This shelf splits a toy fridge into two compartments, and the doors of both turn in it. Measure from its left front corner.
- It spans 143 mm between two 9 mm uprights. Through each upright, two 3 x 25 mm screws enter the shelf's end at mid-thickness, 25 and 125 mm behind the front. The back panel's front face is 137.5 mm behind the front and must slide past from above.
- The doors share one upright axis, 7.5 mm from the left and 7 mm behind the front. Each has a 5 mm pin, 4.3 mm long with a 0.3 mm chamfer, one entering from above and one from below. The lower door has 0.6 mm of lift, so its pin stands 3.7 mm deep at rest.
- The pins must never meet. Each can push sideways with 364 N.
- Screws of a door catch enter 6.5 mm from below, 134 mm from the left, 32 and 43 mm behind the front.
- Toys on it weigh 20 N.
- 20,000 a year, indoors.

With the lower door lifted, the two pins fill 4.3 + 4.3 = 8.6 mm. A 9 mm board keeps them 0.4 mm apart, so one 5.4 mm hole goes right through and serves both doors.

The price is short bearing. The lower door's pin has 3.4 mm of full diameter in the hole, and 364 / (5 x 3.4) = 21 MPa. MDF bears about 30, so this holds, but with less in hand than a deeper seat would give. The hole keeps 4.3 mm of board in front of it.

Toys hardly matter: 20 N at mid-span gives 0.4 MPa. The board is routed MDF, painted, 143 x 136.5 mm, which leaves the back panel 1 mm to pass. Two pilots in each end take screws through the uprights. The catch's pilots are 7.1 mm deep and stop 1.9 mm short of the upper face.

The part in FreeCAD (millimetres):

```python
"""Shelf."""

import FreeCAD as App
import Part
from FreeCAD import Vector

T = 9  # board thickness
EDGE_R, CORNER_R = 1, 1.5  # eased edges, outer corners of an outline
DEPTH = 150
FRIDGE_W = 143  # clear opening
FASCIA_T = 12  # the shut doors' inner faces lie this far behind the front
INNER_DEPTH = 136.5  # the shelf ends short of the back panel
PILOT_D = 2.1
PILOT_SPARE = 0.6
BODY_SCREW = 25
CATCH_SCREW = 19
SCREW_IN = 25  # from the front and the back
RUNNING_FIT = 0.4
PIVOT_IN = 7.5
DOOR_BACK, PIVOT_Y = FASCIA_T, 7  # shut doors and pins stand back from the boards' front edges
PIN_D = 5
BLOCK_W = 15
BLOCK_IN = 9
BLOCK_SCREW_ZS = (20, 31)
BLOCK_SINK = 2.5

# depths of the pilot holes in the shelf itself
BODY_PILOT = BODY_SCREW + PILOT_SPARE - T
CATCH_PILOT = CATCH_SCREW + PILOT_SPARE - (BLOCK_W - BLOCK_SINK)


def end_pilots(x, direction):
    return [
        Part.makeCylinder(PILOT_D / 2, BODY_PILOT, Vector(x, y, T / 2), direction)
        for y in (SCREW_IN, DEPTH - SCREW_IN)
    ]


board = Part.makeBox(FRIDGE_W, INNER_DEPTH, T)
upright = [e for e in board.Edges if e.BoundBox.ZLength > T / 2]
board = board.makeFillet(CORNER_R, upright)
outlines = [e for e in board.Edges if e.BoundBox.ZLength < T / 2]
board = board.makeFillet(EDGE_R, outlines)

# screws through the left side and the wall
body_pilots = end_pilots(0, Vector(1, 0, 0)) + end_pilots(FRIDGE_W, Vector(-1, 0, 0))

# screws of the catch block under the shelf
catch_pilots = [
    Part.makeCylinder(PILOT_D / 2, CATCH_PILOT, Vector(FRIDGE_W - BLOCK_IN, DOOR_BACK + z, 0))
    for z in BLOCK_SCREW_ZS
]

# the pivots of both fridge doors share one hole
pivot_hole = Part.makeCylinder((PIN_D + RUNNING_FIT) / 2, T, Vector(PIVOT_IN, PIVOT_Y, 0))

result = board.cut(body_pilots + catch_pilots + [pivot_hole])
Part.show(result)
```
